Each of a robotic mower's two wheel motors enters the sealed chassis through a round hole, and this part keeps rain and wet clippings out of that joint. The chassis offers a flat ring face from 50.3 to 57 mm in diameter; the motor's mount faces it, carries a 49.8 mm spigot that enters the hole, and is drawn down on four rigid bosses of 8.6 mm, centred 38.8 mm from the axis, which leave exactly 1.6 mm between the two faces. Nothing moves in service, the joint is seldom opened, and 40,000 are needed a year.

The joint is flat and static, and its gap is set by hard stops, so a plain ring cut from EPDM sheet on a steel-rule die is enough. A moulded ring would need a dearer tool for no gain. EPDM stands weather and wet grass.

- **Thickness:** 2 mm sheet in a 1.6 mm gap is squeezed by 20%. The bosses fix that squeeze, so the screws cannot crush the ring.
- **Bore:** 50 mm slips over the 49.8 mm spigot, which centres the ring during assembly.
- **Outside:** 59 mm covers the 57 mm face with 1 mm to spare all round. It stays 5 mm clear of the screw bosses, whose nearest point is 34.5 mm from the axis.

The model, in CadQuery:

```python
"""Motor gasket."""

import cadquery as cq

MOTOR_HOLE = 50

GASKET = (MOTOR_HOLE + 9, MOTOR_HOLE, 2)

outside, bore, thickness = GASKET

result = cq.Workplane("XY").circle(outside / 2).circle(bore / 2).extrude(thickness)
```
